Subject: the cover plate of a food-grade mixing bowl. Datum: the bowl's axis and the plate's underside.

The bowl's rim is flat, 280 mm inside and 308 outside. A hollow rubber ring, 6 mm thick on a 290 mm mean diameter, seals on it. It is to be squeezed 1.5 mm while 0.3 mm remain between plate and rim, and it is pulled out for washing.

Openings:
- vent neck, 34.8 mm bore, at (54, 70)
- binder neck, 47.5 mm bore, at (−27, 49)
- charging stopper with an O-ring on a 59.7 mm spigot, at (−18, −68)
- relief valve, M16 × 1.5, at (50, 116)

Necks, a hinge arm and a handle are welded on, and at the edge a tab for the guard lock's tongue. Bars 6 mm square and 72 long are welded to the underside, four across the charging hole with slots of 8 mm and two across the binder port with a slot of 12; they keep fingers from the turning tools. Two clamp hooks press on the top near the edge, and their height is set to suit. Pressure reaches 20 mbar. Thirty a year.

Pressure is no problem: 0.002 N/mm² over a 290 mm circle lifts with 132 N. The seal groove and the relief valve's thread decide the thickness.

The ring is 6 mm thick, less 1.5 of squeeze and 0.3 of gap, so its groove is 4.2 mm deep. In an 8 mm plate, 3.8 mm remain above it, and the M16 thread gets 8 mm of length. The groove is 5.6 mm wide, slightly less than the ring, so its flanks grip the ring when the lid is opened.

The plate is 316L, 308 mm across to match the rim. A laser-cut disc is turned on both faces. Necks, hinge arm, handle and tab are welded on first, and the ports are cut afterwards. The guard bars cross two of the ports, so they are welded on only then. Welding would distort a finished groove, so the groove is turned last; the bars end well inside it.

The charging hole is 60 mm with a 1 mm chamfer on top, which leads the stopper's O-ring in. The upper edge has a 4 mm radius, the lower one 1 mm.

The part in FreeCAD (millimetres):

```python
"""Lid."""

import FreeCAD as App
import Part
from FreeCAD import Vector

RIM_R = 154
LID_GAP, LID_T = 0.3, 8
GASKET_D = 290
GASKET_T = 6
GASKET_SQUEEZE = 1.5
GASKET_GROOVE = 5.6
GASKET_SUNK = GASKET_T - GASKET_SQUEEZE - LID_GAP
VENT_AT = (54, 70)
BINDER_AT = (-27, 49)
CHARGE_AT = (-18, -68)
VENT_NECK = 38.1
BINDER_NECK = 50.8
NECK_WALL = 1.65
CHARGE_D = 60
CHARGE_LEAD = 1
RELIEF_VALVE_AT = (50, 116)
RELIEF_THREAD = 16
LID_PORTS = {VENT_AT: VENT_NECK - 2 * NECK_WALL, BINDER_AT: BINDER_NECK - 2 * NECK_WALL, CHARGE_AT: CHARGE_D}
DOWN = Vector(0, 0, -1)


def drill(d, depth, place):
    return Part.makeCylinder(d / 2, depth, place)


def countersink(d, mouth, way):
    """Ninety degrees; way leads into the piece."""
    return Part.makeCone(d / 2, 0, d / 2, mouth, way)


def groove(root, outside, z, width):
    ring = Part.makeCylinder(outside / 2, width, Vector(0, 0, z))
    return ring.cut(Part.makeCylinder(root / 2, width, Vector(0, 0, z)))


lid = Part.makeCylinder(RIM_R, LID_T)
lid = lid.makeFillet(1, [e for e in lid.Edges if e.CenterOfMass.z < 0.01])
lid = lid.makeFillet(4, [e for e in lid.Edges if e.CenterOfMass.z > LID_T - 0.01])

lid = lid.cut(groove(GASKET_D - GASKET_GROOVE, GASKET_D + GASKET_GROOVE, 0, GASKET_SUNK))
for place, d in LID_PORTS.items():
    lid = lid.cut(drill(d, LID_T, Vector(*place, 0)))
lid = lid.cut(countersink(CHARGE_D + 2 * CHARGE_LEAD, Vector(*CHARGE_AT, LID_T), DOWN))
lid = lid.cut(drill(RELIEF_THREAD, LID_T, Vector(*RELIEF_VALVE_AT, 0)))  # M16 x 1.5

result = lid
Part.show(result)
```
